Each valve of a trumpet is closed at the top by a cap that the player unscrews by hand for oiling; a year's output needs 3,600. Zero is the casing's top face, on which the cap seats. The casing is threaded M20 x 0.5 for 4.3 mm below zero, then relieved down to a shoulder at -5.8 mm.

A 5.5 mm stem passes through and moves 16 mm. Its felt, 14 mm across, stops against the cap at zero. Above, the cap holds a rubber pad 13.4 mm across and 1.5 mm thick, with its upper face at +3 mm. An 18 mm button lands on this pad with up to 100 N. Air above the piston must escape. The neighbouring valves stand 25 mm away and have caps of the same diameter.

Two stops meet in this cap: the felt from below and the button from above. A floor 1.5 mm thick separates them. Taken across its diameter, 100 N on the pad gives about 160 N·mm / 5.2 mm³ = 31 MPa.

I turn it from both ends in C360 brass. The skirt reaches 5.5 mm down, past the casing's thread but 0.3 mm short of the shoulder, so the cap seats on the end face. The pad's well is 13 mm, and the 13.4 mm rubber grips in it without glue. Above the well a 19.4 mm recess lets the button sink in with 0.7 mm all round.

The 6.2 mm stem hole also vents the valve. The grip is 24 mm across, which leaves 1 mm to the next cap, and has 60 milled flutes 0.2 mm deep. Gold plate covers the cap except for its masked thread.

CAD program (CadQuery, mm):

```python
"""Top cap. Z runs up from the skirt's lower edge, so the casing's top face, the brief's zero, is at z = 5.5.

CASING_TOP, BUTTON_Z, PAD_Z and TOP_CAP_Z are heights on the trumpet, where that face is at 129.
"""

import cadquery as cq

BALUSTER_D = 20
CASING_TOP = 129
STROKE = 16
PAD_T = 1.5
WELL_D = 13
STEM_HOLE = 6.2
BUTTON_Z = 148
PAD_Z = BUTTON_Z - STROKE - PAD_T
FLUTE_D = 1.5
FLUTE_DEPTH = 0.2
CAP_FLUTES = 60
CAP_D = 24
TOP_CAP_Z = 123.5
TOP_CAP_H = 10.5


def vee(d, z, depth=0.3):
    """A turned line round a diameter."""
    return [(d, z - depth * 1.2), (d - 2 * depth, z), (d, z + depth * 1.2)]


TOP_CAP = [(21.4, 0), (22, 0.3), *vee(22, 2.6, 0.2), (22.6, 5.3), (CAP_D, 6), (CAP_D, 9)]
TOP_CAP_WELL = [(WELL_D, PAD_Z - TOP_CAP_Z), (WELL_D, 8), (19.4, 8), (19.4, TOP_CAP_H - 0.3), (20, TOP_CAP_H)]


def section(outline):
    """The half section of an outline, open at its top end."""
    return (
        cq.Workplane("XZ")
        .moveTo(0, outline[0][1])
        .polyline([(d / 2, z) for d, z in outline], includeCurrent=True)
    )


def flute_circle(d):
    return (d + FLUTE_D) / 2 - FLUTE_DEPTH


well = section(TOP_CAP_WELL).lineTo(0, TOP_CAP_H).close().revolve(360, (0, 0, 0), (0, 1, 0))
baluster = cq.Workplane("XY").circle(BALUSTER_D / 2).extrude(CASING_TOP - TOP_CAP_Z)
stem = cq.Workplane("XY").circle(STEM_HOLE / 2).extrude(TOP_CAP_H)

blank = (
    section(TOP_CAP)
    .radiusArc((21.2 / 2, TOP_CAP_H), -2.5)
    .lineTo(0, TOP_CAP_H)
    .close()
    .revolve(360, (0, 0, 0), (0, 1, 0))
    .cut(baluster)
    .cut(stem)
    .cut(well)
)

flutes = (
    cq.Workplane("XY")
    .polarArray(flute_circle(CAP_D), 0, 360, CAP_FLUTES)
    .circle(FLUTE_D / 2)
    .extrude(CAP_D)
)

result = blank.cut(flutes)
```
